Inside a robot's wrist this part takes the drive for the torch's rotation through the 21 mm bore of a reducer, from a toothed pulley to a bevel gear; 300 a year are needed. Measured from the bevel gears' apex, it carries a gear bonded on by its 8 mm bore, whose hub ends at 23 mm and whose set screw bears at 19.5 mm, a 0.5 mm shim, a 12 × 21 × 5 bearing from 23.5 mm, a 14 mm shaft seal from 68.5 to 71.5 mm, a 10 × 22 × 6 bearing from 71.5 mm, and the pulley, bored 10 mm, from 77.5 to 90 mm, with a 3 × 3 × 10 key and an end washer on an M4 screw. It passes up to 2 N m both ways at about 800 rpm, with grease on the gear's side of the seal. The seal and the outer rings of both bearings turn with the reducer's hollow input shaft, at up to 3600 rpm either way.

Everything goes on from the ends, so the shaft is thickest in the middle, 14 mm, and steps down both ways. The steps to 12 mm and 10 mm are the shoulders that the two bearings sit against. The middle also serves as the seal's track, with a slope beside it that leads the lip on.

The thinnest part is the 8 mm seat in the gear. There 2 N m gives about 20 MPa in torsion, so stiffness and hard-wearing seats matter more than strength. I turn the shaft from heat-treated 42CrMo4, harden the seal's track by induction, and grind the track and the bearing seats. When seal and shaft turn against each other, the lip rubs at up to 3.2 m/s; that asks for a track of at least 45 HRC, and the heat-treated steel alone has about 30.

A flat 0.5 mm deep lets the set screw hold the gear without raising a burr on its seat. As the torque reverses, the screw alone could work loose, so retaining compound bonds the gear as well; the seat is 0.02 mm under 8 mm to leave room for it. At the other end the shaft stops at 89.5 mm, half a millimetre inside the pulley, so that the washer clamps the pulley against the bearing and not the shaft's end.

The part in build123d (millimetres):

```python
"""Cross shaft."""

import math
from typing import NamedTuple
from build123d import *

PITCH = {3: 0.5, 4: 0.7, 5: 0.8, 6: 1, 8: 1.25, 10: 1.5, 12: 1.75, 16: 2}  # ISO 261, coarse
LEAD = 0.5  # lead-in chamfer
BACKLASH = 0.06  # comes off each gear's teeth


class Bolts(NamedTuple):
    """A group of screws. It is laid on the face where two pieces meet, whose normal points to the heads."""
    m: int
    length: float
    grip: float  # from that face to the heads
    spots: list
    pin: tuple = ()  # x, y and diameter of a dowel that clocks the joint
    slot: float = 0  # what the dowel's hole is longer than wide, on the heads' side

    @property
    def depth(self):
        return self.length - self.grip + 2 * PITCH[self.m]


def polar(r, angle):
    return r * math.cos(math.radians(angle)), r * math.sin(math.radians(angle))


def circle_of(pcd, count, start=0.0):
    return [polar(pcd / 2, start + 360 * k / count) for k in range(count)]


def corners(dx, dy, x=0.0, y=0.0):
    return [(x + i * dx / 2, y + j * dy / 2) for i, j in ((1, 1), (-1, 1), (-1, -1), (1, -1))]


def face(way, x=0.0, y=0.0, z=0.0):
    """The plane through x, y, z that looks that way; its own x is X, or Y where it looks along X."""
    normal = [(1 if way[0] == "+" else -1) * (axis == way[1]) for axis in "XYZ"]
    return Plane((x, y, z), x_dir=(0, 1, 0) if way[1] == "X" else (1, 0, 0), z_dir=normal)


class Wave(NamedTuple):
    """A closed strain wave unit with a hollow input shaft. Its flange seats on z = 0, and its output looks along +z."""
    flange: float
    flange_t: float
    body: float
    depth: float
    out: float
    length: float
    bore: float
    shaft: float
    out_d: float
    in_d: float
    ratio: float
    case: Bolts
    output: Bolts
    input: Bolts

    @property
    def tail(self):
        return self.out + 1 - self.length


BEND_GEAR = Wave(95, 8, 74, 25.5, 19, 51.5, 21, 26, 62, 34, 50, Bolts(3, 16, 8, circle_of(84, 12)),
                 Bolts(4, 16, 11.5, circle_of(46, 8, 22.5), (-23, 0, 4)), Bolts(3, 10, 7, circle_of(27.5, 6)))  # size 20


class SplitWheel(NamedTuple):
    """A wheel along z with a narrow half behind it. Springs turn the half until the two hold the pinion's teeth by both flanks."""
    module: float
    teeth: int
    shift: float
    start: float
    joint: float  # where the half meets the wheel
    end: float
    hub: float  # the half turns on it
    spring_r: float
    spring: tuple  # outside, wire, free length, fitted length
    pocket: tuple  # width and corner of a spring's pocket, which is as long as the free spring
    ring: tuple  # the snap ring behind the half: thickness, width, diameter of its groove

    @property
    def tip(self):
        return self.module * (self.teeth / 2 + 1 + self.shift)

    @property
    def turn(self):
        """How far the half lags behind the wheel."""
        return math.degrees(2 * BACKLASH / (self.module * self.teeth / 2))

    @property
    def rate(self):
        """Of one spring, in N/mm."""
        outside, wire = self.spring[:2]
        return SPRING_G * wire ** 4 / (8 * (outside - wire) ** 3 * SPRING_COILS)

    @property
    def pocket_depth(self):
        return self.spring[0] / 2 + HALF_PLAY

    def pockets(self, way):
        """Those of the wheel (-1) or of its half (1), each as a place and an outline; a spring lies at each place, along y."""
        free, fitted = self.spring[2:]
        return [Rot(0, 0, 360 * k / SPLIT_SPRINGS + self.turn * (way > 0)) for k in range(SPLIT_SPRINGS)], oblong(self.pocket[0], free, self.pocket[1],
            self.spring_r, way * (free - fitted) / 2)

    def clocked(self, toward):
        """The turn at which a pinion's tooth at that angle stands in a gap, and touches the wheel."""
        return (toward + 180 / self.teeth) % (360 / self.teeth) + self.turn / 2

    @property
    def groove(self):
        return self.ring[2], self.start - self.ring[0] - 2 * HALF_PLAY, self.start


SPLIT_SPRINGS, SPRING_COILS, SPRING_G, HALF_PLAY = 12, 10, 81500, 0.05  # springs to a wheel, their active coils and shear modulus
PULLEY_FACE = 10.5
BEND_SEAT = face("+Y", 0, -82, 0)
TWIST_PINION, TWIST_WHEEL = 14, SplitWheel(1, 70, -0.3, 41, 45, 52, 50, 28.5, (3, 0.6, 11, 8), (4.4, 1.1), (1.5, 2.3, 48.8))
PINION_Y = -TWIST_WHEEL.module * (TWIST_PINION + TWIST_WHEEL.teeth) / 2
BEVEL_BORE = 8
BEVEL_SMALL_BACK = 23
CROSS_SHIM = (8.1, 14, 0.5)
CROSS_SEAL = (14, BEND_GEAR.bore + 0.2, 3)  # keeps the grease from the belts; the pulley's bearing backs it
B6801 = (12, 21, 5)
B6900 = (10, 22, 6)
TWIST_BELT_Y = -131.25
CROSS_KEY = (3, 10, 1.2)  # width, length, height over the shaft
CROSS_WASHER = (4.3, 15, 1.5)


def broken(points):
    """An outline with its chamfers worked in; a point is (r, z) or (r, z, chamfer)."""
    out = []
    for before, point, after in zip(points[-1:] + points[:-1], points, points[1:] + points[:1]):
        if len(point) == 2:
            out.append(point)
            continue
        for other in (before, after):
            share = point[2] / math.dist(point[:2], other[:2])
            out.append(tuple(a + (b - a) * share for a, b in zip(point[:2], other[:2])))
    return out


def shape(points):
    """A face with rounded corners; a point is (x, y) or (x, y, radius)."""
    flat = [p[:2] for p in points]
    turning = sum(a[0] * b[1] - a[1] * b[0] for a, b in zip(flat, flat[1:] + flat[:1]))
    with BuildSketch() as sketch:
        Polygon(*(flat if turning > 0 else flat[::-1]), align=None)
        for x, y, radius in (p for p in points if len(p) == 3):
            fillet(sketch.vertices().sort_by_distance((x, y, 0))[0], radius)
    return sketch.sketch


def spun(points, plane=Plane.XY):
    """A solid of revolution about the plane's normal, with rounded corners."""
    return plane * Solid.revolve(Plane.XZ * shape(points).face(), 360, Axis.Z)


def turned(points, plane=Plane.XY):
    """The same with chamfers."""
    return spun(broken(points), plane)


def slab(sketch, plane, start, end):
    return Solid.extrude(plane.offset(start) * sketch.face(), plane.z_dir * (end - start))


def block(x0, x1, y0, y1, z0, z1):
    return Solid.make_box(x1 - x0, y1 - y0, z1 - z0, Plane((x0, y0, z0)))


def oblong(w, h, r, x=0.0, y=0.0):
    return shape([(*p, r) for p in corners(w, h, x, y)])


def cut(*solids):
    add(list(solids), mode=Mode.SUBTRACT)


def holes(plane, spots, d, start, end):
    cut(*(plane * Solid.make_cylinder(d / 2, end - start, Plane((x, y, start))) for x, y in spots))


def tapped(plane, bolts, depth=None):
    holes(plane, bolts.spots, bolts.m, -(depth or bolts.depth), 0)
    if bolts.pin:
        holes(plane, [bolts.pin[:2]], bolts.pin[2], -bolts.pin[2] - 1, 0)


def key_shape(width, length, x0, x1, z):
    """A round-ended key that stands on +x of a shaft along z."""
    with BuildSketch() as outline:
        SlotOverall(length, width, rotation=90)
    return slab(outline.sketch, face("+X", z=z), x0, x1)


CROSS_SHOULDER = PINION_Y - BEND_SEAT.origin.Y - BEND_GEAR.tail
CROSS_HUB = CROSS_SHOULDER + B6900[2]
TWIST_PULLEY_L = PINION_Y - TWIST_BELT_Y + PULLEY_FACE / 2 - CROSS_HUB
TWIST_PULLEY_SEAT = TWIST_PULLEY_L - 4.5  # its end screw is sunk
CROSS_END, CROSS_KEY_Z = CROSS_HUB + TWIST_PULLEY_SEAT - 0.5, CROSS_HUB + 6
CROSS_SCREW = Bolts(4, 12, 0.5 + CROSS_WASHER[2], [(0, 0)])
CROSS_SEAT = BEVEL_SMALL_BACK + CROSS_SHIM[2]
CROSS_COLLAR, CROSS_LAND = CROSS_SEAT + B6801[2], CROSS_SHOULDER - 1  # the last: where the seal's track ends in its lead-in
CROSS_PROFILE = [(0, 12.5), (BEVEL_BORE / 2 - 0.01, 12.5, LEAD), (BEVEL_BORE / 2 - 0.01, CROSS_SEAT), (B6801[0] / 2, CROSS_SEAT, 0.3),
                 (B6801[0] / 2, CROSS_COLLAR), (CROSS_SEAL[0] / 2, CROSS_COLLAR),
                 (CROSS_SEAL[0] / 2, CROSS_LAND), (6.5, CROSS_SHOULDER), (B6900[0] / 2, CROSS_SHOULDER), (B6900[0] / 2, CROSS_END, LEAD), (0, CROSS_END)]
FLAT, FLAT_W = 0.5, 5
SET_SCREW_BACK = 3.5


def cut_flat(hub_end):
    middle = hub_end - SET_SCREW_BACK
    cut(block(BEVEL_BORE / 2 - FLAT, BEVEL_BORE, -BEVEL_BORE, BEVEL_BORE, middle - FLAT_W / 2, middle + FLAT_W / 2))


with BuildPart() as shaft:
    add(turned(CROSS_PROFILE))
    cut(key_shape(CROSS_KEY[0], CROSS_KEY[1], B6900[0] / 2 + CROSS_KEY[2] - CROSS_KEY[0], 10, CROSS_KEY_Z))
    cut_flat(BEVEL_SMALL_BACK)
    tapped(Plane.XY.offset(CROSS_END), CROSS_SCREW)

result = shaft.part
```
